A reception robot's laser scanner looks forward through a slot around the base, and this piece is the visible floor of that slot, level with the cover's top edge. The cover is an oval, 556 × 654 mm inside. Measured from the base's centre, with the front at negative y, four posts offer 15.9 mm shoulders with 8 mm necks at (±131, −235) and (±131, −75).

The scanner's 41 mm round head stands at y −290 and must slide out forward; its stand has M3 socket screws at (±43, −260), to be reached from above. A 3.04 mm wall behind the slot stands at y −100 on two 20 mm tabs at x ±210, then runs back beside the tyres to (±269, −2). The tyres fill x 217 to 259 and rise through this level, up to 66 mm from the axle line. It bears only its own weight and the wall's; 100 a year.

Nothing heavy rests here, so 1.9 mm aluminium sheet is enough. It is laser-cut flat, without bends, and powder-coated white because visitors see it.

The edge follows the cover with 0.5 mm of room, give or take 0.3 mm near the oval's corners, where its arcs stray from the cover's curve. Holes of 8.4 mm drop over the posts' necks, and the sheet lies on their shoulders; whatever is screwed on above keeps it there. A slot 44 mm wide, open to the front, leaves 1.5 mm round the scanner's head and lets it slide out with the shelf in place. Two 8 mm holes pass a driver and the 5.5 mm screw heads of its stand.

Behind the wall the sheet is cut back at y −92, clear of the rising tyres. Only two narrow horns outside x 261 run on along the sides, to close the slot's floor there. In the middle a tail 300 mm wide reaches y −60, since the rear posts at y −75 need sheet around them. Slots of 20.7 × 3.64 mm take the wall's tabs. The wall is coated too, and 0.06 to 0.08 mm of powder on each of four faces takes 0.24 to 0.32 mm of the play, along the tabs as well as across them. Slots only 0.3 mm wider than the wall's sheet could jam; these have 0.6 mm, keep 0.28 to 0.36 mm of it, and need no masking. Along the tabs 0.38 to 0.46 mm is left.

The part in FreeCAD (millimetres):

```python
"""Scanner shelf. The floor of the scanner's gap; it lies on the shoulders of four deck posts."""

import math
import FreeCAD as App
import Part
from FreeCAD import Vector

THIN = 1.9
ALU = 3.04
FORMED = 3
FORM_DRAFT = 3
LEAD_IN = 0.5
SIDES = (-1, 1)  # left and right, as a visitor sees them
TORSO = [(0, 281, 330, 3.5), (155, 281, 330, 3.5), (193, 275, 322, 3.5), (234, 266, 307, 3.4), (275, 251, 284, 3.3), (317, 232, 254, 3.2), (358, 211, 220, 3.1),
         (399, 190, 186, 3), (440, 173, 156, 3), (478, 161, 135, 3), (505, 158, 130, 3), (550, 158, 130, 3), (605, 163, 132, 3), (728, 177, 138, 3),
         (831, 187, 143, 3), (930, 191, 145, 3), (1010, 184, 142, 3), (1090, 174, 138, 3), (1142, 174, 138, 3), (1170, 167, 131, 2.9), (1196, 154, 122, 2.7),
         (1222, 137, 111, 2.5), (1245, 120, 100, 2.3), (1263, 102, 90, 2.15), (1290, 75, 75, 2), (1320, 48, 54, 2)]
GAP_LOW = 155
POST_ROWS = [(131, -235), (131, -75), (150, 230)]
POST_WAIST = 8
CASTOR_Y = 260
SCANNER_HEAD = (41, 36)
STAND_SCREWS = 86
SCANNER_AHEAD, STAND_ACCESS = 30, 8  # the scanner's distance ahead of its stand's screws; the holes over those screws
SHELF_REAR = -92
SHELF_TAIL = (300, -60)
SHELF_HORN_X = 261
WALL_Y = -100
WALL_TABS = 420
WALL_TAB = 20


def between(rows, z):
    """The row at height z, on curves that pass through the given rows and never overshoot them."""
    rates = [[(v - u) / (b[0] - a[0]) for u, v in zip(a, b)] for a, b in zip(rows, rows[1:])]
    slopes = [rates[0], *([2 * p * q / (p + q) if p * q > 0 else 0 for p, q in zip(a, b)] for a, b in zip(rates, rates[1:])), rates[-1]]
    k = min(max(sum(r[0] <= z for r in rows) - 1, 0), len(rows) - 2)
    h = rows[k + 1][0] - rows[k][0]
    t = (z - rows[k][0]) / h
    return [(1 + 2 * t) * (1 - t) ** 2 * a + t * (1 - t) ** 2 * h * p + t * t * (3 - 2 * t) * b + t * t * (t - 1) * h * q for a, b, p, q in zip(rows[k], rows[k + 1], slopes[k], slopes[k + 1])]


def torso_row(z):
    return between(TORSO, z)[1:]


def oval(a, b, n, angle):
    """A point on an oval of half sizes a and b and fullness n."""
    c, s = math.cos(math.radians(angle)), math.sin(math.radians(angle))
    r = (abs(c) ** n + abs(s) ** n) ** (-1 / n)
    return a * r * c, b * r * s


def skin_point(z, angle):
    """On the front half of the skin: angle 0 is the right seam, 90 the front. The flanks lean in by the forming draft."""
    a, b, n = torso_row(z)
    x, y = oval(1, b, n, angle)
    return Vector((a - math.tan(math.radians(FORM_DRAFT)) * y) * x, -y, z)


def skin_normal(z, angle):
    n = (skin_point(z + 1, angle) - skin_point(z - 1, angle)).cross(skin_point(z, angle + 0.1) - skin_point(z, angle - 0.1))
    n.normalize()
    return n


def under_skin(z, angle, depth):
    """The point at height z that lies depth under the skin (over it, if negative)."""
    n = skin_normal(z, angle)
    return skin_point(z, angle) - Vector(n.x, n.y, 0) * (depth / (1 - n.z**2))


def arcs(points):
    """A closed outline of arcs, each through three points."""
    points = [Vector(p[0], p[1], 0) for p in (*points, points[0])]
    return Part.Face(Part.Wire([Part.Arc(*points[k:k + 3]).toShape() for k in range(0, len(points) - 2, 2)]))


def plate_outline(z, depth):
    """The outline of a level plate that stays depth under the skin."""
    half = [under_skin(z, 7.5 * k, depth) for k in range(24)]
    return arcs([(s * p.x, s * p.y * (k > 0)) for s in (1, -1) for k, p in enumerate(half)])


def pair(dx, y=0, z=0):
    return [Vector(i * dx / 2, y, z) for i in SIDES]


POSTS = [place for x, y in POST_ROWS for place in pair(2 * x, y)]
STAND_HOLES = pair(STAND_SCREWS, -CASTOR_Y)


def holes(d, *places):
    """Cylinders to take out of the shelf."""
    return [Part.makeCylinder(d / 2, THIN, place) for place in places]


def rounded_block(length, width, radius, y):
    """A block of the shelf's thickness with rounded corners, centred on x, with its front side at y."""
    block = Part.makeBox(length, width, THIN, Vector(-length / 2, y, 0))
    return block.makeFillet(radius, [e for e in block.Edges if e.BoundBox.ZLength > THIN / 2])


shelf = plate_outline(GAP_LOW, FORMED + LEAD_IN).extrude(Vector(0, 0, THIN))
shelf = shelf.cut(Part.makeBox(600, 400, THIN, Vector(-300, -1, 0)))
shelf = shelf.cut(rounded_block(2 * SHELF_HORN_X, 200, 10, SHELF_REAR))
shelf = shelf.fuse(rounded_block(SHELF_TAIL[0], 60, 10, SHELF_TAIL[1] - 60)).removeSplitter()

tab_length, tab_width = WALL_TAB + 0.7, ALU + 0.6  # with room for the powder on shelf and wall
for place in pair(WALL_TABS, WALL_Y):
    shelf = shelf.cut(Part.makeBox(tab_length, tab_width, THIN, place - Vector(tab_length / 2, tab_width / 2, 0)))

# the scanner slides out to the front
slot_width = SCANNER_HEAD[0] + 3
slot_y = -CASTOR_Y - SCANNER_AHEAD
shelf = shelf.cut(Part.makeBox(slot_width, 50, THIN, Vector(-slot_width / 2, slot_y - 50, 0)))
shelf = shelf.cut(Part.makeCylinder(slot_width / 2, THIN, Vector(0, slot_y, 0)))

for hole in holes(POST_WAIST + 0.4, *POSTS[:4]) + holes(STAND_ACCESS, *STAND_HOLES):
    shelf = shelf.cut(hole)

result = shelf.removeSplitter()
Part.show(result)
```
